The base carries a robot arm for loads of 7 kg on its vertical first axis in a shop with coolant splash, 400 a year; heights are from the floor, lengths from that axis. A reducer (flange Ø147, body Ø115 reaching 32.5 mm down, twelve M5 on Ø132) sits at height 225 with 220 N m of tilt at rest and up to 430 N m of twist, and its 80 mm square motor hangs from it 100 mm behind the axis, down to height 30. Four M10 bolts, 216 mm apart lengthwise and 254 across, hold the base; a Ø290 floor plate takes six M4 on Ø278, a 184 × 154 × 6 connector plate, 190 mm behind the axis and centred at height 115, takes ten M4 round a 160 × 130 opening, and a Ø12 stop pin, 162 mm behind the axis, stands 18 mm out of a face at height 212 and may be struck with 10 kN. Two Ø8 dowels, 126 mm ahead of the axis and 204 apart, put the base back in its place on the bench, and an earth terminal takes an M4 at height 61, within reach of the connector opening.

The base must hold a reducer stiffly above a hollow big enough for a motor and cables. I sand cast it in A356 as a barrel, Ø310 narrowing to Ø292, with a box behind for the connectors. One large core forms both rooms and leaves through floor and deck.

The deck is 12 mm thick under the reducer, which gives the M5 screws up to 2.4 diameters of thread, and 6 mm beyond. A ring 30 mm deep and twelve 4 mm ribs carry the tilt from there into the barrel wall. The foot is 21 mm thick and relieved by 2 mm in a cross 110 mm wide, so it stands on its four corners and does not rock on a bulge.

The stop pin sits 27 mm deep in a Ø34 boss under the box's roof, and a 6 mm rib from side to side backs it against the blow. Foot, deck and rear face are machined. So are the two notches beside the rear bolts, which would not draw from the sand. At their front corners a plain round hollow would leave only 1.9 mm of wall, which a shifted core could open to the coolant, so the core steps in round both notches and leaves 5 mm. Notches that began further back would need no step there, but would lose the room beside the bolts, which stand 108 mm behind the axis.

CAD program (CadQuery, mm):

```python
"""Base."""

import math
import cadquery as cq

DECK = 225  # top of the base
DRAFT = 1.3  # of the sand castings
WALL = 5
RIB_T, RIBS = 4, 12  # radial ribs under the deck
STOCK, CORED = 2, 6  # by which cast bosses stand above their machined faces, and cored holes are smaller than their seats
LEAD = 0.5  # lead-in of seats and spigots
PLAY = 0.04
DOWEL_PRESS = 0.02
ZERO_NOTCH, NOTCH_L = 5, 8  # diameter and depth; a gauge pin laid into this notch and its twin in the arm above sets the first axis to zero
BARREL_TOP, BARREL_FOOT = 292, 310
FOOT_H, FOOT_RELIEF = 21, (110, 2)  # it stands on its corners: width and height of the relief between them
FOOT = [(162, 0, 500), (135, 135, 36), (0, 162, 500), (-131, 135, 36), (-160, 0, 500), (-131, -135, 36), (0, -162, 500), (135, -135, 36)]
BOX_REAR, BOX_W, BOX_TOP, BOX_EDGE, BOX_BLEND = -196, 232, 212, 8, 12
RELIEF_X, RELIEF_H, RELIEF_DEPTH = (-132, -104), 14, 6  # in the box's sides, over the rear anchor bolts
STOP_X, DAMPER = -162, (24, 18)  # diameter and height
STOP_PIN, STOP_BOSS, STOP_RIB = (12, 45), (34, 36), (6, 24)  # under the box's roof, a boss and a rib from side to side
ANCHORS, ANCHOR_D = (216, 254), 11  # for M10 bolts
FOOT_PINS, FOOT_PIN = [(126, -102), (126, 102)], (8, 10)  # for the two dowels that put the robot back on its bench
DECK_T, DECK_WEB, DECK_RING, DECK_RIB_H = 12, 6, (142, 158), 30  # under the reducer, and beyond it; the ring that gathers the ribs
FLOOR_OPENING, FLOOR_PLATE, FLOOR_RECESS, FLOOR_LEDGE, FLOOR_PCD = 266, (290, 2), 9.5, 15, 278
PANEL_X, PANEL_Z, PANEL, PANEL_WINDOW, PANEL_FRAME = -190, 115, (184, 154, 6), (160, 130), 9  # connector plate
PANEL_SCREWS = [*((y, z) for y in (-86, 86) for z in (-66, 0, 66)), *((y, z) for y in (-29, 29) for z in (-71, 71))]
BASE_EARTH, EARTH_POST = (-174, 14, 61), (8, 20)  # face of the post behind the window; its thickness and width
R1_RING, R1_REAR = (132, 12, 5), 115  # reducer: bolt circle, count and thread of its flange screws; diameter of its seat
SLOPE = math.tan(math.radians(DRAFT))
POINT = math.tan(math.radians(20))  # slope of a carbide drill's point


def outline(corners, inset=0.0, z=0.0):
    """A closed line of straights and arcs through corners (u, v, radius), moved inward by inset."""
    arcs = []
    for k, (u, v, radius) in enumerate(corners):
        here = cq.Vector(u, v)
        arrive = (here - cq.Vector(*corners[k - 1][:2])).normalized()
        leave = (cq.Vector(*corners[(k + 1) % len(corners)][:2]) - here).normalized()
        turn = arrive.getAngle(leave)
        inward = (leave - arrive).normalized()
        here += inward * (inset / math.cos(turn / 2))
        radius -= inset
        run = radius * math.tan(turn / 2)
        arcs.append((here - arrive * run, here + inward * (radius / math.cos(turn / 2) - radius), here + leave * run))
    path = cq.Workplane("XY", origin=(0, 0, z)).moveTo(arcs[-1][2].x, arcs[-1][2].y)
    for start, middle, end in arcs:
        path = path.lineTo(start.x, start.y).threePointArc(middle, end)
    return path.close().val()


def rounded(width, height, radius):
    return cq.Sketch().rect(width, height).vertices().fillet(radius)


def turned(profile):
    """A round piece about the z axis, from points (diameter, z)."""
    return cq.Workplane("XZ").polyline([(d / 2, z) for d, z in profile]).close().revolve(360, (0, 0, 0), (0, 1, 0))


def dowel_hole(d, depth, way):
    """A reamed blind hole from the origin, going up or down the z axis, with the drill's room under it."""
    drill, drilled = round(d - 0.2, 1), depth + 1.5
    return turned([(0, 0), (d, 0), (d, way * depth), (drill, way * depth), (drill, way * drilled), (0, way * (drilled + drill / 2 * POINT))])


def reliefs(grow=0.0):
    """The two notches over the rear anchor bolts; with grow, the wall behind them too."""
    return (
        cq.Workplane("XY", origin=(RELIEF_X[0] - grow, BOX_W / 2 - RELIEF_DEPTH - grow, FOOT_H))
        .box(RELIEF_X[1] - RELIEF_X[0] + 2 * grow, RELIEF_DEPTH + grow + 5, RELIEF_H + grow, centered=False)
        .mirror("XZ", union=True)
    )


def in_blend(edge):
    """Whether an edge lies where the box runs into the barrel."""
    c = edge.Center()
    return c.x < -1 and FOOT_H + 1 < c.z < DECK - 1 and math.hypot(c.x, c.y) < BARREL_FOOT / 2


# rear box
skin = (
    cq.Workplane("XY", origin=(BOX_REAR / 2, 0, FOOT_H))
    .placeSketch(rounded(-BOX_REAR, BOX_W, BOX_EDGE + 6))
    .extrude(BOX_TOP - FOOT_H, taper=DRAFT)
    .faces(">Z").edges().fillet(BOX_EDGE)
)
# barrel
skin = skin.union(turned([(0, FOOT_H), (BARREL_FOOT, FOOT_H), (BARREL_TOP, DECK), (0, DECK)]))
skin = skin.edges().filter(in_blend).fillet(BOX_BLEND)
foot = cq.Solid.makeLoft([outline(FOOT, FOOT_H * SLOPE), outline(FOOT, 0, FOOT_H)], True)
skin = skin.union(cq.Workplane(obj=foot))

# The core: barrel and box in one, open at the floor and through the deck.
past = 1.0
inner_foot, inner_top, cored, web, low = BARREL_FOOT - 2 * WALL, BARREL_TOP - 2 * WALL, R1_REAR - CORED, DECK - DECK_WEB, DECK - DECK_RIB_H
room = (
    cq.Workplane("XY", origin=((BOX_REAR + WALL) / 2, 0, FOOT_H + WALL))
    .placeSketch(rounded(-BOX_REAR - WALL, BOX_W - 2 * WALL, BOX_EDGE + 1))
    .extrude(BOX_TOP - FOOT_H - 2 * WALL, taper=DRAFT)
)
# frame behind the connector plate
room = room.cut(
    cq.Workplane("YZ", origin=(PANEL_X + PANEL_FRAME, 0, PANEL_Z))
    .placeSketch(rounded(PANEL[0] + 12, PANEL[1] + 12, 8))
    .extrude(-20)
)
# the barrel runs on over the box's mouth, as a lintel
room = room.cut(cq.Workplane("XY", origin=(0, 0, low)).circle(BARREL_TOP / 2 + 1).extrude(DECK_RIB_H))
room = room.union(turned([
    (0, -past), (FLOOR_OPENING, -past), (FLOOR_OPENING, FLOOR_LEDGE), (FLOOR_PLATE[0], FLOOR_LEDGE), (FLOOR_PLATE[0], FOOT_H + 2), (inner_foot - 1, FOOT_H + 7), (inner_top, web - 5),
    (inner_top - 10, web), (DECK_RING[1] + 10, web), (DECK_RING[1], web - 5), (DECK_RING[1], low), (DECK_RING[0], low), (DECK_RING[0], DECK - DECK_T), (cored, DECK - DECK_T),
    (cored, DECK + past), (0, DECK + past),
]))
room = room.cut(reliefs(WALL))  # after both rooms, so that neither thins the wall behind the notches
rib_start, rib_end = DECK_RING[0] / 2 + 2, BARREL_TOP / 2
room = room.cut(
    cq.Workplane("XY", origin=(0, 0, low))
    .polarArray((rib_start + rib_end) / 2, 180 / RIBS, 360, RIBS)
    .rect(rib_end - rib_start, RIB_T)
    .extrude(DECK_RIB_H)
)
room = room.cut(cq.Workplane("XY", origin=(STOP_X, 0, BOX_TOP - STOP_BOSS[1])).circle(STOP_BOSS[0] / 2).extrude(STOP_BOSS[1]))
room = room.cut(
    cq.Workplane("XY", origin=(STOP_X, 0, BOX_TOP - WALL - STOP_RIB[1]))
    .rect(STOP_RIB[0], BOX_W)
    .extrude(WALL + STOP_RIB[1])
)
# post for the earth terminal
room = room.cut(
    cq.Workplane("YZ", origin=(BASE_EARTH[0] - STOCK, BASE_EARTH[1], (BASE_EARTH[2] + FOOT_H) / 2))
    .slot2D(BASE_EARTH[2] - FOOT_H + EARTH_POST[1], EARTH_POST[1], 90)
    .extrude(STOCK + EARTH_POST[0])
)

PANEL_RECESS, PANEL_CORNER = (PANEL[0] + 4, PANEL[1] + 4), 12

base = skin.cut(room).cut(reliefs())
base = base.cut(cq.Workplane("XY").rect(2 * BARREL_FOOT, FOOT_RELIEF[0]).extrude(FOOT_RELIEF[1]))
base = base.cut(cq.Workplane("XY").rect(FOOT_RELIEF[0], 2 * BARREL_FOOT).extrude(FOOT_RELIEF[1]))
for size, depth in ((PANEL_RECESS, -20), (PANEL_WINDOW, PANEL_FRAME + 1)):
    base = base.cut(
        cq.Workplane("YZ", origin=(PANEL_X, 0, PANEL_Z))
        .placeSketch(rounded(*size, PANEL_CORNER))
        .extrude(depth)
    )

seat = R1_REAR + PLAY
stop_pin = dowel_hole(STOP_PIN[0] - DOWEL_PRESS, STOP_PIN[1] - DAMPER[1], -1)
foot_pin = dowel_hole(*FOOT_PIN, 1)
machined = [
    # reducer
    turned([(0, DECK), (seat + 2 * LEAD, DECK), (seat, DECK - LEAD), (seat, DECK - DECK_T - 1), (0, DECK - DECK_T - 1)]),
    # reducer screws; they straddle the x axis
    cq.Workplane("XY", origin=(0, 0, DECK))
    .polarArray(R1_RING[0] / 2, 180 / R1_RING[1], 360, R1_RING[1])
    .circle(R1_RING[2] / 2)
    .extrude(-DECK_T - 1),
    # floor recess
    cq.Workplane("XY").circle(FLOOR_PLATE[0] / 2 + 1).extrude(FLOOR_RECESS),
    # floor screws
    cq.Workplane("XY", origin=(0, 0, FLOOR_RECESS))
    .polarArray(FLOOR_PCD / 2, 30, 360, 6)
    .circle(2)
    .extrude(FLOOR_LEDGE - FLOOR_RECESS),
    # anchors
    cq.Workplane("XY").rarray(*ANCHORS, 2, 2).circle(ANCHOR_D / 2).extrude(FOOT_H),
    # foot pins
    *(foot_pin.translate((x, y, 0)) for x, y in FOOT_PINS),
    # panel screws
    cq.Workplane("YZ", origin=(PANEL_X, 0, PANEL_Z)).pushPoints(PANEL_SCREWS).circle(2).extrude(PANEL_FRAME + 0.5),
    # stop face
    cq.Workplane("XY", origin=(STOP_X, 0, BOX_TOP)).circle(DAMPER[0] / 2 + 1).extrude(BOX_BLEND / 2),
    # stop pin
    stop_pin.translate((STOP_X, 0, BOX_TOP)),
    # earth face
    cq.Workplane("YZ", origin=(BASE_EARTH[0] - STOCK, *BASE_EARTH[1:])).circle((EARTH_POST[1] + 1) / 2).extrude(STOCK),
    # earth screw
    cq.Workplane("YZ", origin=BASE_EARTH).circle(2).extrude(EARTH_POST[0]),
    # zero notch
    cq.Workplane("XY", origin=(0, BARREL_TOP / 2 + LEAD, DECK)).circle(ZERO_NOTCH / 2).extrude(-NOTCH_L),
]
for cutter in machined:
    base = base.cut(cutter, clean=False)

result = base
```
